Two of these members stiffen each fork of a 1,400 kg pallet stacker and carry its load round the heel into the lifting carriage, so each takes 3.4 kN, centred up to 605 mm from the heel. The fork is an upside-down channel of 6 mm steel, 170 mm wide and 60 mm deep, with its top 88 mm above the floor when lowered; a leg 114 mm wide must fit between the pair. From the heel's front face, the channel's straight part runs 970 mm toward the tip, the carriage's 4 mm front sheet stands from 0 to 4 mm behind it, and the back plate begins at 89 mm. Over the last 150 mm before the heel the channel's corners are cut away down to 72 mm above the floor, and the front sheet is open up to 92 mm where the members pass through. The carriage's lid closes at 566 mm, and a sensor cable crosses the member 50 mm behind the face and 250 mm up. The shop makes 1,600 a year.

The heel is where a fork breaks, so I want no weld across it. An L-shaped profile cut whole from 15 mm S355 plate gives unbroken steel from blade to upright. Laser cutting makes the taper, radius and cable hole in one pass.

Two 15 mm plates inside the channel leave 128 mm for the leg. Along the blade the profile is 44 mm deep, under the channel's bends. For the last 150 mm it rises to the full 60 mm, then turns up on a 20 mm radius. At the heel, 3.4 kN × 605 mm / (15 × 60² / 6) is 229 MPa. Where the depth drops to 44 mm it would be 320 MPa alone, and the channel's skin shares that.

The underside rises 20 mm over the last 250 mm to the toe. The upright narrows to 30 mm at the top, since its bending fades there. The 16 mm hole passes the cable.

CAD program (CadQuery, mm):

```python
"""Fork shank, lying on its side: x runs back from the heel's front face, y up from the floor."""

import cadquery as cq

HEEL = -325
FORK_L = 1150
FORK_H = 60
FORK_TOP = 88
NOSE_L = 180
SHANK_T = 15
SHANK_H = 44
HEEL_L = 150
HEEL_R = 20
CARRIAGE_BACK = -228
CARRIAGE_TOP = 570
APRON_T = 4
BACK_T = 8
CAP_T = 4

NOSE_ROOT = NOSE_L - FORK_L
SHANK_TOE = NOSE_ROOT + 10

toe, foot, back, top = SHANK_TOE, FORK_TOP - FORK_H, CARRIAGE_BACK - BACK_T - HEEL, CARRIAGE_TOP - CAP_T - 2

shank = (
    cq.Workplane("XY")
    .polyline([(toe, foot + 20), (toe + 250, foot), (back, foot), (back, top), (back - 30, top), (APRON_T, 200),
               (HEEL_R, FORK_TOP), (-HEEL_L, FORK_TOP), (-HEEL_L, foot + SHANK_H), (toe, foot + SHANK_H)])
    .close()
    .extrude(SHANK_T)
    .edges(cq.selectors.NearestToPointSelector((HEEL_R, FORK_TOP, SHANK_T / 2)))
    .fillet(HEEL_R)
    .edges(cq.selectors.NearestToPointSelector((-HEEL_L, foot + SHANK_H, SHANK_T / 2)))
    .fillet(2)
)
shank = shank.cut(cq.Workplane("XY").moveTo(50, 250).circle(16 / 2).extrude(SHANK_T))

result = shank
```
